Keeps fingers off a terminal block that carries 220 V, while the wiring stays visible. An electrician takes it off and puts it back by hand, without tools.

- Datum: centre of the block's top face, 24 x 52 mm; z up.
- Pockets in the block: two, at y = ±21, each 18.6 mm wide in x, 6.5 mm in y and 12.5 mm deep.
- In both side walls of each pocket there is a ledge to catch under, its lower face at z = -8. The recess below it is 5 mm wide and reaches x = ±10.3.
- Fixing screws stand in the middle of the pockets, within x = ±3.1.
- Terminal screws end 2 mm below the top face.
- Warm cabinet air. The block stands on a heat sink that reaches about 96 °C at full load; a thermostat trips at 105 °C.
- 5,000 a year.

It must be clear, tough and slow to burn, so it is moulded in flame-retardant polycarbonate: a 1.5 mm plate, 24 x 55.5 mm, with four snap arms. Polycarbonate softens only near 140 °C, well above the heat sink's 105 °C.

The arms go down into the pockets near their side walls, clear of the fixing screws. Each is 4 mm wide, 1.2 mm thick at the root and 1.1 mm at the barb. Its barb has to bend inward by about 0.5 mm: 1.5 × 1.2 × 0.5 / 8² = 1.4 % strain, which polycarbonate takes repeatedly.

The barb's back slopes at 55 degrees to the pull, so a firm tug at one end, about 20 N, releases the two arms there, and the other two follow. A plate flush with the block's sides and 0.5 mm short of each end gives fingers nothing to tug. So at the +y end, away from the thermostats and the 220 V screws, the plate runs 4 mm past the block, as a lip for a fingertip. The heat sink lies 15.5 mm below the lip and has to cool first, but no tool is needed. A sloped front leads it in.

Above each barb there is a small window in the plate. Steel reaches through it to form the barb's back, so the mould needs no slides.

CAD program (CadQuery, mm):

```python
"""Block shield. Clear lid of the terminal block, underside at z = 0."""

from math import cos, radians, sin, tan
import cadquery as cq

DRAFT = 0.6
BARB_BACK = 55  # degrees to the pull: about 20 N at one end frees the two arms there
BLOCK_W = 24
BLOCK_L = 52
BLOCK_H = 15.5
BLOCK_FIX = 42
POCKET_W = 18.6
CATCH_Z = 7.5
SHIELD_T = 1.5
LIP = 4  # runs past the block at the +y end, for a fingertip
LATCH_X, LATCH_T, LATCH_W, LATCH_BARB, LATCH_L = POCKET_W / 2 - 0.15, 1.1, 4, 0.7, BLOCK_H - CATCH_Z
HALVES = [0, 180]


def drafted(w, l, z0, z1, at=(0, 0), taper=DRAFT):
    """Block of w x l at z0, which narrows toward z1."""
    less = 2 * abs(z1 - z0) * tan(radians(taper))
    return (
        cq.Workplane("XY", origin=(*at, z0))
        .rect(w, l)
        .workplane(offset=z1 - z0)
        .rect(w - less, l - less)
        .loft(ruled=True)
    )


def shield_windows():
    """Windows through which the steel forms the backs of the shield's barbs."""
    back = radians(BARB_BACK)
    above = cq.Workplane(
        cq.Plane(
            origin=(LATCH_X, 0, 0.1 - LATCH_L),
            xDir=(sin(back), 0, -cos(back)),
            normal=(cos(back), 0, sin(back)),
        )
    ).rect(30, 30).extrude(30)
    window = drafted(
        1.6, LATCH_W + 0.4, -LATCH_L - 0.5, SHIELD_T, at=(LATCH_X + 0.8, 0), taper=-DRAFT
    ).intersect(above)
    return at_latches(window)


def at_latches(body):
    """The four copies of a body, one at each latch."""
    return [
        body.rotate((0, 0, 0), (0, 0, 1), angle).translate((0, y, 0))
        for y in (-BLOCK_FIX / 2, BLOCK_FIX / 2)
        for angle in HALVES
    ]


x, z = LATCH_X, -LATCH_L
latch = (
    cq.Workplane("XZ")
    .polyline([
        (x + LATCH_BARB, 0),
        (x - LATCH_T - 0.2, 0),
        (x - LATCH_T, z - 2.2),
        (x - 0.1, z - 2.2),
        (x + LATCH_BARB, z - 0.8),
    ])
    .close()
    .extrude(LATCH_W, both=True)
    .intersect(drafted(BLOCK_W, LATCH_W, 0, z - 3))
)

# From 0.5 short of the block's -y end to the lip's edge
outline = cq.Sketch().rect(BLOCK_W, BLOCK_L - 0.5 + LIP).vertices().fillet(1.5)
shield = (
    cq.Workplane("XY", origin=(0, (LIP + 0.5) / 2, 0))
    .placeSketch(outline)
    .extrude(SHIELD_T, taper=DRAFT)
    .faces(">Z")
    .edges()
    .fillet(0.8)
)
for body in at_latches(latch):
    shield = shield.union(body)
for window in shield_windows():
    shield = shield.cut(window)

result = shield
```
